- Joins an electric motor to a worm gear case and keeps the worm's bearing in place.
- Datum: the output axis; x runs along the worm towards the motor.
- Case: seat x = 60 mm, 55 mm bore, six M5 tapped holes on radius 32.5 mm. Behind the motor bolts the case stands at x = 57.
- Bearing: outer ring 55 mm, ending at x = 53, then a 0.3 mm shim and 0.02 mm play.
- Shaft: 30 mm, ending at x = 73, with a 47 × 7 mm lip seal, outer face at x = 66.
- Motor: face x = 80, 200 mm across, spigot 130 × 3.5 mm, four M10 bolts with nuts on 165 mm. Its position must be adjustable in steps of 45° or less.
- Loads: 2,230 N outward from the bearing; 100 N motor weight, 120 mm beyond its face; 4 N m.
- Oil inside, dust outside. 30,000 a year.

A solid 200 mm disc would be heavy and slow to cast, so this is a thin die casting in A380, turned where it locates other parts. A 4 mm dish joins the neck to the rim, with six ribs between the screws. Ribs 2.5 mm thick stiffen the rim in a square lattice.

The 55 mm spigot centres the flange and ends at x = 53.32, which holds the bearing through its shim. An O-ring groove seals it.

Six screws share the thrust, 370 N each. The motor's weight acts 140 mm from the seat and adds about 2 × 14,000 / (6 × 32.5) = 144 N to the worst one. Six case holes and four motor bolts give 30° steps.

The screw heads sit in the dish, 3.5 mm below the floor of the 5 mm deep motor recess. Sunk seats at x = 70.5 leave 13.5 mm for the M10 nuts. Two notches let a lever part motor and flange.

The part in FreeCAD (millimetres):

```python
"""Motor flange. Z is the worm's axis, and z here is the brief's x."""

import math
import FreeCAD as App
import Part
from FreeCAD import Vector

HALF_L = 60
STOCK, DRAFT, BLEND = 0.5, 1.5, 0.8  # of the die casting
SLIP = 0.03
END_PLAY = 0.02
EDGE = 0.5
LEAD_IN = 1
INPUT_BEARING = (30, 55, 13)
INPUT_SEAL = (30, 47, 7)
FLANGE_SHIM = (45, 55, 0.3)
SEAL_STOP = 1.5
GLAND_W = 2.65
GLAND_DEPTH = 1.5
INPUT_BEARING_AT = 40
INPUT_SEAL_AT = 66
FLANGE_GLAND_AT = 56.5
INPUT_SHIM_AT = INPUT_BEARING_AT + INPUT_BEARING[2]
SCREW_HOLE = 5.5
FLANGE_SCREWS = (32.5, 6, 0)
SLOPE = 40
MOTOR_X, FLANGE_R, RECESS_D, RECESS_DEPTH, MOTOR_HOLES, MOTOR_HOLE = 80, 100, 130, 5, (82.5, 4, 45), 11
RIM_X, NECK_R, DISH_X, DISH_FLAT_R, DISH_R, DISH_EDGE_X, DISH_WALL = 70.5, 37.5, 66.5, 39, 62.5, 72, 4
LATTICE_R, LATTICE_PITCH, LATTICE_FLOOR, RIB, RIB_BLEND = (69, 95), 32.5, 73, 2.5, 0.5
BOLT_BOSS_R, BOLT_WEB, NUT_SEAT_D, NOTCH_W, NOTCH_DEPTH = 12, 12, 26, 13, 4
DISH_RIB = [(28, DISH_X), (33, 70.5), (61, 71.5), (61, 69), (DISH_FLAT_R, 65), (28, 65)]


def tan(degrees):
    return math.tan(math.radians(degrees))


def turned(points):
    """Revolves a closed (radius, height) outline about the Z axis."""
    outline = Part.makePolygon([Vector(r, 0, z) for r, z in [*points, points[0]]])
    return Part.Face(outline).revolve(Vector(), Vector(0, 0, 1), 360)


def solid(points):
    """Closes a (radius, height) contour along the axis."""
    return [(0, points[0][1]), *points, (0, points[-1][1])]


def boss(radius, tip, root):
    """The outline of a round boss that widens by the draft from its tip to its root."""
    return solid([(radius, tip), (radius + abs(root - tip) * tan(DRAFT), root)])


def mouth(radius, at, way=1, length=LEAD_IN):
    """The 30 degree lead-in of a bore that opens toward way."""
    return [(radius + length * tan(30), at), (radius, at - way * length)]


def groove(floor_d, start, width):
    r = floor_d / 2
    return turned([(r, start), (r + 2, start), (r + 2, start + width), (r, start + width)])


def gland(spigot_d, at):
    return groove(spigot_d - 2 * GLAND_DEPTH, at - GLAND_W / 2, GLAND_W)


def spigot(diameter, tip, root):
    """The contour of a spigot that slips into a bore, from its chamfered tip."""
    r, way = (diameter - SLIP) / 2, math.copysign(1, root - tip)
    return [(r - EDGE, tip), (r, tip + way * EDGE), (r, root)]


def seal_seat(seal, at, face):
    """The contour of a lip seal's bore, from its mouth in a face to the edge of the shoulder that the seal is pressed against."""
    r, floor = seal[1] / 2, at - seal[2]
    return [*mouth(r, face), (r, floor), (r - SEAL_STOP, floor)]


def seal_core(seal, at, back, face):
    """The same bore as cast, from the back of its shoulder to the face."""
    r, floor = seal[1] / 2, at - seal[2] + STOCK
    return [(r - SEAL_STOP - 0.7, back), (r - SEAL_STOP - 0.3, floor), (r - 0.7, floor), (r - 0.3, face)]


def around(shape, radius, count, start=0, z=0):
    """Copies of a shape on a circle about the Z axis, each turned with its place."""
    placed = shape.translated(Vector(radius, 0, z))
    return [placed.rotated(Vector(), Vector(0, 0, 1), start + i * 360 / count) for i in range(count)]


def block(length, width, height, draft):
    """A block on the origin that narrows by the draft over its height, which is negative for a block that goes down."""
    x, y, h = length / 2, width / 2, abs(height)
    x2, y2 = x - h * tan(draft), y - h * tan(draft)
    wedge = Part.makeWedge(-x, 0, -y, -y2, -x2, x, h, y, y2, x2)
    return wedge.rotated(Vector(), Vector(1, 0, 0), math.copysign(90, height))


def pin(diameter, height, draft=2 * DRAFT):
    """A round pin on the origin that narrows in the same way."""
    r, h = diameter / 2, abs(height)
    return Part.makeCone(r, r - h * tan(draft), h, Vector(), Vector(0, 0, math.copysign(1, height)))


def blended(pocket, blend):
    """Blends all edges of a pocket but those of its mouth at z = 0."""
    return pocket.makeFillet(blend, [edge for edge in pocket.Edges if edge.CenterOfMass.z < -0.1])


def slot(length, width, offset, z):
    """The wire of a slot along Y, offset inward."""
    r, y = width / 2 - offset, (length - width) / 2
    return Part.Wire([
        Part.Arc(Vector(r, y, z), Vector(0, y + r, z), Vector(-r, y, z)).toShape(),
        Part.LineSegment(Vector(-r, y, z), Vector(-r, -y, z)).toShape(),
        Part.Arc(Vector(-r, -y, z), Vector(0, -y - r, z), Vector(r, -y, z)).toShape(),
        Part.LineSegment(Vector(r, -y, z), Vector(r, y, z)).toShape(),
    ])


def boss_cores():
    """Pins that hollow each bolt boss of the flange from behind, where it meets ring and rim."""
    radius, *spacing = MOTOR_HOLES
    height = MOTOR_X - RIM_X
    core = Part.makeLoft([slot(8, 6, 0, 0), slot(8, 6, height * tan(2 * DRAFT), height)], True, True)
    cores = []
    for way in (1, -1):
        cores += around(core, radius + way * (BOLT_BOSS_R - 1), *spacing, z=DISH_EDGE_X - DISH_WALL)
    return cores


def lattice_pockets(depth):
    """The pockets between a square grid of ribs, with their mouths at z = 0."""
    lattice = pin(2 * LATTICE_R[1], -depth).cut(pin(2 * LATTICE_R[0], -depth, -2 * DRAFT))
    lattice = lattice.rotated(Vector(), Vector(0, 0, 1), 45)
    lattice = lattice.cut(around(block(LATTICE_PITCH, BOLT_WEB, -depth, -2 * DRAFT), *MOTOR_HOLES))
    bar = block(RIB, 2 * FLANGE_R, -depth, -2 * DRAFT)
    bars = []
    for i in range(3):
        bars += around(bar, (i + 0.5) * LATTICE_PITCH, 4, 45)
    lattice = lattice.cut(bars)
    lattice = lattice.cut(around(pin(2 * BOLT_BOSS_R, -depth, -2 * DRAFT), *MOTOR_HOLES))
    return [blended(pocket, RIB_BLEND) for pocket in lattice.Solids]


def flange_casting():
    tip, seat, face = FLANGE_TIP - STOCK, HALF_L - STOCK, MOTOR_X + STOCK
    ledge, back = face - RECESS_DEPTH, DISH_EDGE_X - DISH_WALL + STOCK
    rib_outline = turned(DISH_RIB)
    ribs = [rib.common(rib_outline) for rib in around(block(DISH_R, 1.6 * RIB, 7, 6), DISH_FLAT_R, FLANGE_SCREWS[1], 30, DISH_X - 1)]
    flange = turned(solid([(NECK_R, seat), (DISH_FLAT_R, DISH_X - DISH_WALL), (RECESS_D / 2, back), (FLANGE_R, RIM_X), (FLANGE_R - 0.3, face),
                           (RECESS_D / 2 - 0.4, face), (RECESS_D / 2 - 0.7, ledge), (DISH_R + 0.3, ledge), (DISH_R, DISH_EDGE_X),
                           (DISH_FLAT_R, DISH_X)]))
    flange = flange.makeFillet(2 * BLEND, [edge for edge in flange.Edges
                                           if type(edge.Curve) is Part.Circle and math.isclose(edge.Curve.Radius, DISH_R)])
    flange = flange.fuse(turned(boss(INPUT_BEARING[1] / 2 + STOCK, tip, seat))).removeSplitter()
    flange = flange.cut(turned(solid(seal_core(INPUT_SEAL, INPUT_SEAL_AT, tip, DISH_X))))
    flange = flange.fuse(ribs).removeSplitter()
    flange = flange.cut(boss_cores())
    # Sunk seats leave room for an M10 nut between flange and housing
    flange = flange.cut(around(pin(NUT_SEAT_D, RIM_X - back, SLOPE), *MOTOR_HOLES, z=back))
    flange = flange.cut([pocket.translated(Vector(0, 0, face)) for pocket in lattice_pockets(face - LATTICE_FLOOR)])
    notch = blended(block(NOTCH_W, NOTCH_W, -(NOTCH_DEPTH + STOCK), 2 * DRAFT), BLEND)
    flange = flange.cut(around(notch, FLANGE_R, 2, z=face))  # notches to lever the motor off
    return flange.cut(around(pin(MOTOR_HOLE - 0.6, RIM_X - face), *MOTOR_HOLES, z=face))


FLANGE_TIP = INPUT_SHIM_AT + FLANGE_SHIM[2] + END_PLAY
FLANGE_NECK = [*spigot(INPUT_BEARING[1], FLANGE_TIP, HALF_L), (DISH_FLAT_R + 1, HALF_L)]
FLANGE_RECESS = [(RECESS_D / 2 + EDGE, MOTOR_X), (RECESS_D / 2, MOTOR_X - EDGE), (RECESS_D / 2, MOTOR_X - RECESS_DEPTH),
                 (DISH_R - 1, MOTOR_X - RECESS_DEPTH)]
FLANGE_BORE = [*seal_seat(INPUT_SEAL, INPUT_SEAL_AT, DISH_X), (INPUT_SEAL[1] / 2 - SEAL_STOP, FLANGE_TIP)]
FLANGE_EDGE = [(FLANGE_R - 1, MOTOR_X), (FLANGE_R + 1, MOTOR_X - 2)]

flange = flange_casting()
flange = flange.common(turned([*FLANGE_NECK, (FLANGE_R + 1, HALF_L), *FLANGE_EDGE[::-1], *FLANGE_RECESS,
                               (FLANGE_BORE[0][0], MOTOR_X), *FLANGE_BORE]))
flange = flange.cut(gland(INPUT_BEARING[1], FLANGE_GLAND_AT))
flange = flange.cut(around(Part.makeCylinder(SCREW_HOLE / 2, MOTOR_X), *FLANGE_SCREWS, z=HALF_L / 2))
flange = flange.cut(around(Part.makeCylinder(MOTOR_HOLE / 2, MOTOR_X), *MOTOR_HOLES, z=HALF_L / 2))

result = flange.removeSplitter()
Part.show(result)
```
